Twisting a jammed chisel puts 10 N·m into the barrel of an air hammer. This ring must pass it to the housing, while the barrel stays free to slide 5 mm back. It is also the front stop for the sleeve behind the barrel.

Distances run forward from the housing's front face. The barrel is 36 mm in diameter up to 0.5 mm from that face, and thinner behind. It has two opposite keyways, 5 mm wide, 33.1 mm across their floors, straight to 10 mm ahead of the face at rest. The housing's front is a tube, 38.4 mm inside (39.2 at the mouth) and threaded M45 outside. It has two slots, 8 mm wide and 4 mm deep, in line with the keyways.

The sleeve, 38 mm across, comes up to the face and lands on the ring; an idle blow brings about 600 N. A rubber tube presses on the ring's front, inside a 43.5 mm pocket. Each year: 20,000.

Keys inside, lugs on one face and 20,000 a year suit pressing from powder. The ring is sintered steel, hardened, with only two levels and straight walls, so it leaves the die without machining.

The ring is 43 mm outside and 4 mm thick, with a 36.3 mm bore that clears the barrel. Two keys, 4.85 mm wide and 33.25 mm apart, run in the keyways with 0.15 mm of play. At rest only 3.5 mm of their length bears, because the barrel steps down near the housing's face. Each carries 290 N on 4.2 mm², or 69 MPa.

Two lugs, 7.85 mm wide and 3.8 mm long, enter the housing's slots without touching bottom. Each carries 247 N on 7 mm², or 35 MPa. They start at 39.4 mm diameter, so the 38 mm sleeve passes inside them and lands on the flat ring.

CAD program (CadQuery, mm):

```python
"""Key ring. z runs back from its front face; the housing's front face is at z = 4, and the lugs point into the housing."""

import cadquery as cq

LUG_SLOT_W = 8
KEYWAY_W = 5
KEYWAY_AF = 33.1
KEY_RING_D, KEY_RING_BORE, KEY_RING_L, KEY_PLAY, LUG_INSIDE_D, LUG_L = 43, 36.3, 4, 0.15, 39.4, 3.8
BOTTOM = (True, True, False)


def key_ring_hole():
    """The outline that the barrel passes through, with its two keys."""
    keys = (
        cq.Workplane("XY")
        .rarray(1, KEYWAY_AF + KEY_PLAY + KEYWAY_W, 1, 2)
        .rect(KEYWAY_W - KEY_PLAY, KEYWAY_W)
        .extrude(KEY_RING_L)
    )
    return cq.Workplane("XY").circle(KEY_RING_BORE / 2).extrude(KEY_RING_L).cut(keys)


def key_ring_lugs():
    height = KEY_RING_L + LUG_L
    slot = cq.Workplane("XY").box(LUG_SLOT_W - KEY_PLAY, 2 * KEY_RING_D, height, centered=BOTTOM)
    return (
        cq.Workplane("XY")
        .circle(KEY_RING_D / 2)
        .circle(LUG_INSIDE_D / 2)
        .extrude(height)
        .intersect(slot)
    )


result = (
    cq.Workplane("XY")
    .circle(KEY_RING_D / 2)
    .extrude(KEY_RING_L)
    .cut(key_ring_hole())
    .union(key_ring_lugs())
)
```
